When a centrifuge unlocks, its lid should rise far enough for fingers to get under it. Design the lever that lifts it, 2,000 a year, and also reports the shut lid to a switch. It turns on a fixed 8 mm shoulder, 12 mm long, between two 1.6 mm washers, in front of an upright plate. From that pivot, with the lid shut, the lid's striker rests 130 mm left and 2 mm up; it is 3 mm thick and spans 4.5 to 24.5 mm forward of the plate. It must rise 16 mm, starting with about 30 N. A flange 19.5 mm above the pivot, with an 8 mm wide slot for the striker, stops the lever when the lid has left it. A tension spring, anchored 88 mm left and 50 mm down, pulls with about 85 N. The switch's lever lies 57 to 73 mm left and must be held 10 mm below the pivot. A lock hook sweeps the space from 12.5 mm forward.

Force and travel set the two arms. With 130 mm to the striker, a 50 mm tail turns the spring's 85 N into 85 x 50 / 130 = 33 N of lift. Rising 16 mm takes only 7.2°, so the spring keeps most of its pull.

The shape is flat, so I cut it by laser from 8 mm mild steel plate and zinc it. That thickness fills the shoulder between its washers with a little play. It also puts 5.5 mm of the lever under the striker while staying 2.5 mm behind the hook. Stress is low, about 10 MPa in the long arm.

The pad is 13 mm long, so the 3 mm striker stays on it as the lever turns, and it can't enter the flange's 8 mm slot: its end meets the flange just after the 16 mm. The arm's lower edge is straight and 10 mm below the pivot, and works the switch directly. The bore is 8.1 mm. Its 0.1 mm of play is less than a laser's error in 8 mm plate, so it is cut small and reamed before zincing. A 5 mm hole in the tail takes the spring's eye.

The lever must also be safe if the spring breaks. Without a counterweight, its own weight, 1.5 N acting 44 mm left of the pivot, then rests on the switch's lever with about 1 N and can report an open lid as shut. So the plate has a counterweight arm, 20 mm high and reaching 130 mm to the right of the pivot; that gives about 102 N mm against 66 N mm, which lifts the pad and frees the switch. It doubles the lever's weight to 3 N, and its end sinks 16 mm as the pad rises, where the space in front of the plate is free.

CAD program (build123d, mm):

```python
"""Ejector. As the shut lid holds it: the spring on its tail lifts the left striker by 16, and its lower edge works the lid switch.
If the spring breaks, the counterweight arm on the right still lifts it off the switch.
Drawn about its pivot, seen from the front with y up; z runs forward from its back face, which lies 2 in front of the plate."""

from build123d import *

STRIKER_X = 150
STRIKER_TIP = -22
EJECTOR_AT = (-20, -24)
EJECTOR_T = 8
EJECTOR_BORE = 8.1
EJECTOR_EYE = 5
EJECTOR_TAIL = 50
EJECTOR_DROP = 10
EJECTOR_COUNTER = 130  # the counterweight arm's reach
CUT = Mode.SUBTRACT


def outline(*corners):
    """A face through corners (x, y) or (x, y, radius)."""
    with BuildSketch() as sketch:
        with BuildLine():
            Polyline(*[c[:2] for c in corners], close=True)
        make_face()
        for x, y, r in (c for c in corners if len(c) == 3):
            fillet(sketch.vertices().sort_by_distance((x, y, 0))[0], r)
    face = sketch.face()
    return face if face.normal_at().Z > 0 else -face


x, pad = -STRIKER_X - EJECTOR_AT[0], STRIKER_TIP - EJECTOR_AT[1]
with BuildPart() as ejector:
    with BuildSketch():
        add(outline((x - 7, pad, 1), (x + 6, pad, 1), (x + 10, pad - 4, 3), (9, EJECTOR_DROP), (EJECTOR_COUNTER, EJECTOR_DROP, 3), (EJECTOR_COUNTER, -EJECTOR_DROP, 3), (8, -EJECTOR_DROP, 8), (5, -EJECTOR_TAIL - 5.5, 4.5), (-5, -EJECTOR_TAIL - 5.5, 4.5), (-8, -EJECTOR_DROP, 8), (x - 7, -EJECTOR_DROP, 3)))
        Circle(EJECTOR_BORE / 2, mode=CUT)
        with Locations((0, -EJECTOR_TAIL)):
            Circle(EJECTOR_EYE / 2, mode=CUT)
    extrude(amount=EJECTOR_T)

result = ejector.part
```
